- Two jobs in a wall printer, one shape wanted for both: it shields the nozzles from the wall, and a second one on the console parks the nozzle cap. Datum: middle of the nozzles; y sideways, z up, mm.
- Printhead: body 34 × 30 with corners of 3.2 radius, standing 3 proud of the mounting face. The shield must meet the wall first, yet take less than 0.5 from the printing gap.
- Mounting faces, on head and console: M3 threads at (0, ±33). The head's face spans y ±39, z ±55.
- Cap: 66 × 52, held by four 6 mm magnets at (±26, ±18), which must grip this part directly.
- It is wiped with ink cleaner and may scrape the wall at 0.8 m/s or be pressed on it with 130 N.
- 600 a year.

The magnets rule out aluminium and the common austenitic stainless steels. Ferritic 430 is magnetic and stands up to ink and cleaner without a coat that would scrape off.

At 3.42 mm thick the frame stands 0.42 mm in front of the nozzles. It touches first and costs little of the gap.

The outline is 70 × 84 mm. That covers the cap's width, leaves metal under all four magnets and room for the screws above and below the cap. The window, 35 × 31 mm, clears the printhead by 0.5 mm all round, so a push on the frame goes into its mounting and not into the printhead.

Both M3 holes are countersunk, because a raised head would hit the wall before the frame does. Corners of 10 mm radius and tumbled edges let it slide along a smooth wall, but not over a bump: tumbling rounds an edge by only a few tenths of a millimetre, and at 0.8 m/s anything higher would meet it square. So the outer edge of its front has a 1 mm chamfer all round, which meets a bump of up to 1 mm with a slope; a higher one still meets the square edge behind it. The flat that is left, 68 × 82 mm, still covers the cap's width. The frame is laser-cut from sheet, drilled in a jig and chamfered with a cutter that follows its outline. Nothing on it depends on which of the two places it goes to.

The model, in CadQuery:

```python
"""Nozzle guard, drawn lying on its mounting face: x is the brief's y, y is its z, and z points out from that face."""

import cadquery as cq

CLEAR = {3: 3.4, 4: 4.5, 5: 5.5, 6: 6.6, 8: 9}
SINK = 2.24  # ISO 10642 head, in diameters
NOZZLE_SIZE = (34, 30)
NOZZLE_GUARD, NOZZLE_GUARD_T, NOZZLE_GUARD_SCREW_Z = (70, 84), 3.42, 33  # stands 0.4 before the nozzles
NOZZLE_GUARD_SCREWS = [(0, s * NOZZLE_GUARD_SCREW_Z) for s in (-1, 1)]
NOZZLE_GUARD_CHAMFER = 1  # meets a bump on the wall with a slope


window = (
    cq.Workplane("XY")
    .rect(NOZZLE_SIZE[0] + 1, NOZZLE_SIZE[1] + 1)
    .extrude(NOZZLE_GUARD_T)
    .edges("|Z")
    .fillet(3.5)
)

guard = (
    cq.Workplane("XY")
    .rect(*NOZZLE_GUARD)
    .extrude(NOZZLE_GUARD_T)
    .edges("|Z")
    .fillet(10)
    .faces(">Z")
    .edges()
    .chamfer(NOZZLE_GUARD_CHAMFER)  # the front's outer edge only
    .cut(window)
    .faces(">Z")
    .workplane(origin=(0, 0, NOZZLE_GUARD_T))
    .pushPoints(NOZZLE_GUARD_SCREWS)
    .cskHole(CLEAR[3], SINK * 3, 90)
)

result = guard
```
